A braided drive wire, 0.5 mm thick, ends at a two-legged steel link on a small soft robot. We need the piece between the link's legs that the wire goes round before its tail is clamped under a washer outside.

The legs' inner faces are 1.5 mm apart. They end in round eyes, 5 mm across, with 2.2 mm holes on one axis. An M2 screw passes through, and its lock nut squeezes the stack, so this piece must keep the legs from closing. The loaded turn of wire must stay off the legs' edges.

The proof load is 21.4 N, square to the screw. Make 40 a year, for dry indoor use.

The piece is a spacer and a small pulley in one. It is turned from stainless 303 bar and faced to 1.5 mm, so the tightened nut presses the legs on solid metal and does not bend them.

Its diameter is 5 mm, the same as the eyes. A groove 0.7 mm wide runs down to 3.8 mm. It is 0.6 mm deep, so a single layer of the 0.5 mm wire lies below the rim, and a 0.4 mm cheek on each side keeps it off the legs.

The bore is 2.2 mm for the M2 screw and leaves 0.8 mm of metal under the groove. At proof load the screw bears on it with about 21.4 / (2 × 1.5) = 7 MPa. The outer edges have 0.1 mm chamfers; larger ones would eat into the thin cheeks.

The model, in CadQuery:

```python
"""Thimble. Keeps the shackle's eyes apart, and takes a turn of the wire in its groove before the tail goes under the washer."""

import cadquery as cq

SHACKLE_GAP = 1.5  # between the inner faces of the link's legs
THIMBLE_D = 5
THIMBLE_W = SHACKLE_GAP
THIMBLE_GROOVE_D = 3.8
THIMBLE_GROOVE_W = 0.7
THIMBLE_CHAMFER = 0.1
M2_CLEAR = 2.2

groove = (
    cq.Workplane("XZ")
    .center(THIMBLE_D / 2, 0)
    .rect(THIMBLE_D - THIMBLE_GROOVE_D, THIMBLE_GROOVE_W)
    .revolve(360, (-THIMBLE_D / 2, 0, 0), (-THIMBLE_D / 2, 1, 0))
)

thimble = (
    cq.Workplane("XY")
    .circle(THIMBLE_D / 2)
    .extrude(THIMBLE_W / 2, both=True)
    .faces("<Z or >Z")
    .edges()
    .chamfer(THIMBLE_CHAMFER)
    .cut(groove)
    .faces(">Z")
    .workplane(origin=(0, 0, 0))
    .hole(M2_CLEAR)
)

result = thimble
```
